An 800 g quadcopter lands on concrete on four feet, one under each motor. This one is for two of the corners, so 1,600 a year.

Take the motor axis as origin, x outward along the arm, z = 0 at the arm's underside. The arm is 5 mm thick. It ends in a prong about 20 mm out, lying between y = -1.5 and about -5, with a 3 mm slot beside it. Diagonally opposite, the pad has a lobe with its edge at y = 9.8, from x = -9 to -5.4.

The motor's M3 threads are at (±5.66, ±5.66) and take 3 mm of screw; screws come in stock lengths. Two may pass through the foot, but the other two must stay reachable from below. The shaft end can stick out 3 mm, 6 mm across. The frame's belly hangs 5.7 mm below the arm. The foot must stay on by itself until the motor is fitted.

The belly's 5.7 mm sets the height: the sole is 6 mm thick. I mould it in TPU, which takes the knocks and can grip the arm by stretch.

The sole lies diagonally across the pad, from the prong to the opposite lobe, and leaves the other two motor screws open. Walls 3.6 mm high rise round the prong and the lobe, drawn 0.1 mm tight, and a tongue fills the slot. That holds the foot until the motor goes on. About 4 mm of soft material stands beyond the prong's tip.

Two screws pass through in 3.4 mm holes. Their heads sit in 6.4 mm pockets that leave a 2 mm web: 2 + 5 + 3 mm makes a stock M3 x 10. The web is soft, so these two are only snugged and need thread lock. A 6.4 mm recess, 3.5 mm deep, clears the shaft. Outer walls have 1 degree of draft; the gripping faces have none.

The model, in build123d:

```python
"""Skid. A sole across the motor pad. Its walls are stretched over the long prong and the lobe opposite; two motor screws then hold it.
Here z = 0 is the ground, under the sole; the arm's underside is at z = 6."""

import math
from build123d import *

SKID_FLOOR = 6
M3_HOLE = 3.2  # ISO 273, fine
M3_MOULDED_HOLE = 3.4
HEAD_POCKET = 6.4
CORNER_R = 1.2
DRAFT = 1  # degrees; seats that grip have none
SQUEEZE = 0.1  # by which a soft face is drawn into what it grips
MOTOR_X, MOTOR_Y = 85.2, 68
STACK = 30.5  # flight stack pattern, 30.5 x 30.5 M3
ARM_ANGLE = 34.7
MOTOR_CIRCLE = 16  # 22xx and 23xx motors: four M3 on a 16 mm circle
LOBE, NECK, PRONG_GAP, EYE = 9.8, 7.6, 1.5, 3.7  # half widths
ROOT_PLAY = 0.05  # at the arm's inner end, to the key (the plate at the frame's centre, between the arms) and to the centre line; each root is pushed home on the key, which squares it, and then clamped
ARM_PAD = [
    (-13.5, -5.7, 6), (-9, -LOBE), (-5.2, -LOBE), (-3.2, -NECK), (2, -NECK), (3.8, -LOBE), (8, -LOBE),
    (9.8, -5.9), (16.6, -5.1), (20.6, -PRONG_GAP, 0.5), (5, -PRONG_GAP), (1.6, -EYE, 2), (-2.6, -EYE, 2), (-6.2, 0, 1.5),
    (-2.6, EYE, 2), (1.6, EYE, 2), (5, PRONG_GAP), (15.2, PRONG_GAP, 0.5), (10.2, 5.6), (9.6, 8), (8, LOBE), (3.2, LOBE),
    (1.7, NECK), (-3.2, NECK), (-5.4, LOBE), (-9, LOBE), (-13.5, 5.9, 6),
]
ROOT_EDGE = 9.6
ARM_END_EDGE = [(-47, 3.1, 250), (-77, 7.2, 4), (-80.5, ROOT_EDGE, 2)]
ARM_SIDE_EDGE = [(-48, -4.2, 275)]
WAIST = 17.7
ARM_ARMPIT = (WAIST, 7.1, 5)
KEY_TONGUE = 4
KEY_HALF = 13.3
SKID_WALL_H = 3.6
SKID_CORNER_R, SKID_EDGE_R = 1.2, 0.9
SKID_OUTLINE = [
    (0, -8.8), (2.8, -12.1, 3), (9.2, -12.1), (11.4, -8), (18, -7.2), (24.2, -1.2), (22.8, PRONG_GAP - 0.1), (5.2, PRONG_GAP - 0.1, 2),
    (-1.6, 9.4), (-4.6, 12.5, 3), (-10.4, 12.5, 3), (-14.8, 8.2), (-9.4, 1.2, 3), (-4, -1.6, 3),
]
SKID_PRONG_WALL = [(2.8, -NECK - 1), (0, -11), (0, -14), (26, -14), (26, 3), (5.3, 3), (5.3, -NECK - 1)]
SKID_LOBE_WALL = [(-16, 6), (-4, 6), (-3, 11), (-3, 14), (-16, 14)]
SKID_WEB = 2  # under two motor screws, M3 x 10; with M3 x 8 in the bare holes all four go 3 into the motor
SHAFT_ROOM, SHAFT_ROOM_DEPTH = 6.4, 3.5


def pair(x, y):
    return [(-x, y), (x, y)]


def square(side, y=0):
    return pair(side / 2, y - side / 2) + pair(side / 2, y + side / 2)


def profile(corners, radius=CORNER_R):
    """A flat shape with rounded corners; a corner's third number is a radius of its own."""
    points = [corner[:2] for corner in corners]
    if sum(a[0] * b[1] - b[0] * a[1] for a, b in zip(points, points[1:] + points[:1])) < 0:
        points.reverse()
    radii = {corner[:2]: (*corner, radius)[2] for corner in corners}
    with BuildSketch() as shape:
        Polygon(*points, align=None)
        for r in sorted(set(radii.values()) - {0}):
            vertices = shape.vertices()
            fillet([vertices.sort_by_distance(point)[0] for point in points if radii[point] == r], r)
    return shape.sketch


def on_arm(x, y, *radius):
    """A place in the frame's plan, in the coordinates of the arm of that quarter."""
    place = Vector(x - MOTOR_X, y - MOTOR_Y).rotate(Axis.Z, -ARM_ANGLE)
    return (place.X, place.Y, *radius)


MOTOR_SCREWS = square(MOTOR_CIRCLE / math.sqrt(2))
SKID_SCREWS = [(x, y) for x, y in MOTOR_SCREWS if x * y < 0]


def arm_profile():
    face = KEY_HALF + ROOT_PLAY
    sin, cos = math.sin(math.radians(ARM_ANGLE)), math.cos(math.radians(ARM_ANGLE))
    stack_u, stack_v = on_arm(STACK / 2, STACK / 2)
    jaw = M3_HOLE / 2
    rise = jaw / cos
    root = [  # a fork round the stack screw, which butts on the key and on the arm across the frame
        ((ROOT_PLAY + ROOT_EDGE * sin - MOTOR_X) / cos, ROOT_EDGE),
        on_arm(ROOT_PLAY, face),
        on_arm(STACK / 2 - (STACK / 2 + rise - face) * cos / sin, face),
        (stack_u + jaw, stack_v + jaw, jaw - 0.1),
        (stack_u + jaw, stack_v - jaw, jaw - 0.1),
        on_arm(face, STACK / 2 - rise - (STACK / 2 - face) * sin / cos),
        on_arm(face, KEY_TONGUE + ROOT_PLAY),
        on_arm(WAIST, KEY_TONGUE + ROOT_PLAY, 0.5),
        on_arm(*ARM_ARMPIT),
    ]
    return profile(ARM_PAD + ARM_END_EDGE + root + ARM_SIDE_EDGE)


seat = Plane.XY.offset(SKID_FLOOR)
with BuildPart() as skid:
    with BuildSketch(seat) as outline:
        add(profile(SKID_OUTLINE, SKID_CORNER_R))
    extrude(amount=SKID_WALL_H, taper=DRAFT)
    extrude(outline.sketch, -SKID_FLOOR, taper=DRAFT)
    fillet(skid.faces().filter_by(Plane.XY).edges(), SKID_EDGE_R)
    with BuildSketch(seat):
        Circle(4 * MOTOR_CIRCLE)
        for wall in (SKID_PRONG_WALL, SKID_LOBE_WALL):
            add(profile(wall, 0), mode=Mode.SUBTRACT)
        add(offset(arm_profile(), -SQUEEZE, mode=Mode.PRIVATE))
    extrude(amount=SKID_WALL_H, mode=Mode.SUBTRACT)
    with BuildSketch(seat):
        Circle(SHAFT_ROOM / 2)
    extrude(amount=-SHAFT_ROOM_DEPTH, taper=DRAFT, mode=Mode.SUBTRACT)
    with BuildSketch(), Locations(SKID_SCREWS):
        Circle(HEAD_POCKET / 2)
    extrude(amount=SKID_FLOOR - SKID_WEB, taper=DRAFT, mode=Mode.SUBTRACT)
    with Locations(SKID_SCREWS):
        Hole(M3_MOULDED_HOLE / 2)

result = skid.part
```
